Middle gear wanted for the small gearbox that turns a robot vacuum's side brush. It spins on a fixed 2 mm steel pin between two bosses, whose faces are at z = 0 and z = 7.6.

On one side, 16.5 mm away, is the motor's acetal pinion: module 0.5, 10 teeth, shift +0.4, z 3.5 to 8. On the other side, 16 mm away, is the acetal output gear: module 0.5, 54 teeth, shift −0.4, z 0.4 to 3.4. Its rim can rock up by 0.5 mm and must not touch anything above. The two stages together must give about 30:1.

The output sees 0.12 N·m when the brush jams and turns at 149 rpm in normal use. The case walls stand 15.2 mm from the pin's axis. The box is greased for life, and two gearboxes per robot make 120,000 gears a year.

The centre distances settle the teeth: 56 toward the motor and 10 toward the output, both module 0.5, for 5.6 × 5.4 = 30:1. Both sets are moulded in one piece of PA6, which runs against acetal on either side.

The large wheel is 2.5 mm wide and starts at z = 4.6. That leaves 1.2 mm over the output gear, more than the 0.5 mm that its rim can rock. Its tips reach 14.3 mm, so they clear the case.

A jam puts 0.12 / 0.0135 = 8.9 N on the small teeth. Over the 3 mm in mesh that is 8.9 / (3 × 0.5 × 0.35) = 17 MPa. The positive shift also leaves about 1 mm of plastic between tooth root and bore.

The bore is 2.2 mm, for 0.2 mm of play on the pin. The gear is 7.2 mm long, so it floats 0.4 mm between the bosses. A shallow recess thins the web to 1.6 mm and hides the gate.

The model, in CadQuery:

```python
"""Side idler. The side gearbox's middle gear. Heights count from the floor under the robot: the lower boss's face, z = 0 in the brief, is at 16.8 here."""

import math
import cadquery as cq

THIN = 1.6
JOURNAL_PLAY = 0.2  # of moulded shafts in their bushes and moulded gears on their pins
PIN_D = 2
SHIFT, BACKLASH = 0.4, 0.12
SIDE_STAGES = [(0.5, 10, 56), (0.5, 10, 54)]  # 30 to 1
SIDE_LOW, SIDE_HIGH = (17.2, 20.2), (21.4, 23.9)  # the output gear has room to rock in its bush under the idler's wheel


def polar(r, angle):
    return r * math.cos(math.radians(angle)), r * math.sin(math.radians(angle))


def teeth(module, count, pinion, z):
    """Involute teeth, 20 degrees, outlined at height z. A pinion has a tooth on +x, a wheel a gap on -x."""
    shift, pressure = SHIFT if pinion else -SHIFT, math.radians(20)
    pitch = module * count / 2
    base, root, tip = pitch * math.cos(pressure), pitch + module * (shift - 1.25), pitch + module * (shift + (0.8 if pinion else 1))
    thick = module * (math.pi / 2 + 2 * shift * math.tan(pressure) - BACKLASH)

    def half(r):
        angle = math.acos(min(base / r, 1))
        return math.degrees(thick / (2 * pitch) + math.tan(pressure) - pressure - math.tan(angle) + angle)

    start = max(base, root)
    flank = (start, (start + tip) / 2, tip)
    outline = cq.Workplane("XY", origin=(0, 0, z))
    for k in range(count):
        middle = 360 * (k + (0 if pinion else 0.5)) / count
        rise = [polar(r, middle - half(r)) for r in flank]
        fall = [polar(r, middle + half(r)) for r in reversed(flank)]
        foot = polar(min(root, start), middle - half(root))
        outline = outline.lineTo(*foot) if k else outline.moveTo(*foot)
        if root < base:
            outline = outline.lineTo(*rise[0])
        outline = outline.threePointArc(*rise[1:]).lineTo(*fall[0]).threePointArc(*fall[1:])
        if root < base:
            outline = outline.lineTo(*polar(root, middle + half(root)))
    return outline.close()


wheel = teeth(SIDE_STAGES[0][0], SIDE_STAGES[0][2], False, SIDE_HIGH[0]).extrude(SIDE_HIGH[1] - SIDE_HIGH[0])
pinion = teeth(*SIDE_STAGES[1][:2], True, SIDE_LOW[0] - 0.2).extrude(SIDE_HIGH[0] - SIDE_LOW[0] + 0.2)
pocket = (
    cq.Workplane("XY", origin=(0, 0, SIDE_HIGH[0] + THIN))
    .circle(23 / 2)
    .circle(4.6 / 2)
    .extrude(SIDE_HIGH[1] - SIDE_HIGH[0] - THIN)
)
boss = cq.Workplane("XY", origin=(0, 0, SIDE_HIGH[1])).circle(4.6 / 2).extrude(0.3)

bore = PIN_D + JOURNAL_PLAY
result = (
    wheel.union(pinion)
    .cut(pocket)
    .union(boss)
    .faces(">Z")
    .workplane(origin=(0, 0, 0))
    .cskHole(bore, bore + 2 * 0.3, 90)
)
```
